- Hides a rear suspension arm and its wheel hub from shoes and spray; moves with the arm.
- Datum: arm pivot axis, 195 mm above the road. Outward distances are from the vehicle's mid-plane.
- Pivot screw head: 14 mm diameter, top at 446 mm.
- Axle screw head: 14 mm diameter, 192 mm behind and 93 mm below, top at 477 mm.
- Fixing boss: M6 thread, 176 mm behind and 16 mm below, end face at 474 mm.
- Arm plate: outer face at 437 mm near the pivot, 463 mm near the wheel.
- Wheel: 204 mm diameter, outer face at 457 mm.
- A 40 mm strut rises from 84 mm behind and 5 mm below, leaning 32° forward, centred at 415.5 mm. At full bump it turns 8.5° relative to the arm.
- Stay within 500 mm of the mid-plane.
- Sun, rain, kicks; 300 N push. Make 200 a year.

Two hundred a year suits a vacuum-formed cover in 3 mm ASA, which stands sun and needs only a simple tool. Walls have 3° of draft and rounded edges.

The face follows the arm: 447 mm out at the pivot, then a slanted facet up to 477 mm. A disc of 84 mm radius covers the hub. Its lower edge is 11 mm above the road, so a kerb can catch it.

One M6 screw holds the cover on its boss. The axle screw's head sits in a 14.5 mm hole and keeps the cover from turning. A 17 mm hole clears the pivot screw.

A 54 mm hole saw opens the top for the strut. One cut leaves 7 mm fore and aft, but at full bump the strut leans back towards the opening's rear edge, 46 mm up from its foot, and shifts about 46 × sin 8.5° = 7 mm there, so it would touch the edge. A second cut of the same saw, 8 mm further back, moves that edge 8 × cos 32° = 7 mm away from the strut and leaves about 7 mm at full bump. The 300 N push is to be tested.

The part in build123d (millimetres):

```python
"""Arm cover right. X forward from the front axle, Y up from the road, Z outward from the mid-plane; the arm pivot is at X -742, Y 195."""

import functools
import math
from build123d import *

REAR_AXLE = (-934, 102)
ARM_PIVOT = (-742, 195)
STRUT_FOOT = (-826, 190)
STRUT_LEAN = 32
STRUT_Y = 415.5
WALL = 3
DRAFT = 3
SKIRT = 12
ARM_COVER = [(-700, 256), (-1052, 256), (-1052, 232), (-1003, 152, 9), (-1016, 124, 40), (-1016, 11, 83), (-848, 11, 83), (-848, 112, 40), (-863, 149, 9), (-700, 149)]  # where it is trimmed
ARM_COVER_BOX, ARM_COVER_FACETS = (-1039, -709, 136, 243), [(-765, 447), (-828, 477)]  # x, x, y, y; x and outward height of the slanted facet's ends
ARM_COVER_Y, ARM_DISC, ARM_DISC_R, ARM_COVER_SCREW, STRUT_WAY_D = 404, (-932, 95), 84, (-918, 179), 54
STRUT_WAY_BACK = 8  # the saw's second cut lies this much further back, for the strut at full bump


def outline(corners, inset=0.0, on=Plane.XY):
    """A face within corners (x, y, radius), moved inward all round by inset."""
    spots = [Vector(c[0], c[1]) for c in corners]
    turn = math.copysign(1, sum(a.cross(b).Z for a, b in zip(spots, spots[1:] + spots[:1])))
    ends, arcs = [], []
    for k, (spot, corner) in enumerate(zip(spots, corners)):
        come, go = (spot - spots[k - 1]).normalized(), (spots[(k + 1) % len(spots)] - spot).normalized()
        angle = math.atan2(come.cross(go).Z, come.dot(go))
        leftward = Vector(-come.Y - go.Y, come.X + go.X).normalized()
        spot += leftward * (turn * inset / math.cos(angle / 2))
        radius = max(corner[2] - inset * turn * math.copysign(1, angle), 0) if len(corner) > 2 and corner[2] else 0
        run = radius * abs(math.tan(angle / 2))
        ends.append((spot - come * run, spot + go * run))
        crest = spot + leftward * math.copysign(radius / math.cos(angle / 2) - radius, angle)
        arcs.append([Edge.make_three_point_arc(ends[-1][0], crest, ends[-1][1])] if run > 1e-6 else [])
    edges = [e for k, arc in enumerate(arcs) for e in (*arc, Edge.make_line(ends[k][1], ends[(k + 1) % len(ends)][0]))]
    face = Face(Wire(edges))
    return on * (face if face.normal_at().Z > 0 else -face)


def polar(centre, radius, degrees):
    return centre[0] + radius * math.cos(math.radians(degrees)), centre[1] + radius * math.sin(math.radians(degrees))


def rod(d, start, end):
    way = Vector(end) - Vector(start)
    return Solid.make_cylinder(d / 2, way.length, Plane(start, z_dir=way))


def level(height):
    return Plane.XY.offset(height)


def holes(spots, d, on=Plane.XY, depth=30):
    """Round holes square to a plane, depth to both sides of it."""
    return [rod(d, on.from_local_coords((*spot, -depth)), on.from_local_coords((*spot, depth))) for spot in spots]


@functools.cache
def arm_cover_form(inset):
    """A low plain pad, a higher faceted one, and a shallow dome over the wheel."""
    (x0, x1, z0, z1), ((facet_x0, low), (facet_x1, high)), base = ARM_COVER_BOX, ARM_COVER_FACETS, ARM_COVER_Y - SKIRT
    slanted = Plane((facet_x1, 0, high), z_dir=(high - low, 0, facet_x0 - facet_x1))
    shoulder = Plane((0, z1 - 29, high), z_dir=(0, 22, 26))
    pads = []
    for front, top, facets in ((x1, low, []), (facet_x0 + 20, high, [slanted, shoulder])):
        with BuildPart() as rise:
            rear, edge = (x0, 0) if facets else (facet_x1, 0.2)
            extrude(outline([(rear, z0), (front, z0), (front, z1 - edge), (rear, z1 - edge)], inset, level(base)), amount=top - inset - base, taper=DRAFT)
            for facet in facets:
                split(bisect_by=facet.offset(-inset), keep=Keep.BOTTOM)
            fillet([e for e in rise.edges() if e.bounding_box().max.Z > base + 1], 6 - inset)
        pads.append(rise.part)
    with BuildPart() as form:
        with BuildSketch(Plane((*ARM_DISC, 0), x_dir=(0, -1, 0), z_dir=(-1, 0, 0))):
            add(outline([(-50, high - 1), (ARM_DISC_R - 18, high - 1, 40), (ARM_DISC_R + 14, high - 14, 12), (ARM_DISC_R + 20, base - 20), (-50, base - 20)], inset))
            add(outline([(0, base), (200, base), (200, 500), (0, 500)]), mode=Mode.INTERSECT)
        revolve(axis=Axis((*ARM_DISC, 0), (0, 0, 1)))
        add(pads[1])
        fillet([e for e in form.edges(Select.NEW) if e.bounding_box().max.Z > base + 1], 5 + inset)
        add(pads[0])
    return form.part


def strut_way(back):
    """The hole saw's path through the arm cover's top, moved back."""
    return [Vector(*polar(STRUT_FOOT, reach, 90 - STRUT_LEAN), STRUT_Y - 2) - Vector(back, 0, 0) for reach in (95, 25)]


@functools.cache
def make_arm_cover_right():
    with BuildPart() as cover:
        extrude(outline(ARM_COVER, 0, level(ARM_COVER_Y)), amount=90)
        add(arm_cover_form(0), mode=Mode.INTERSECT)
        add(arm_cover_form(WALL), mode=Mode.SUBTRACT)
        for back in (0, STRUT_WAY_BACK):
            add(rod(STRUT_WAY_D, *strut_way(back)), mode=Mode.SUBTRACT)
        for spot, d in ((REAR_AXLE, 14.5), (ARM_COVER_SCREW, 6.6), (ARM_PIVOT, 17)):
            add(holes([spot], d, level(460), 25), mode=Mode.SUBTRACT)
    return cover.part


result = make_arm_cover_right()
```
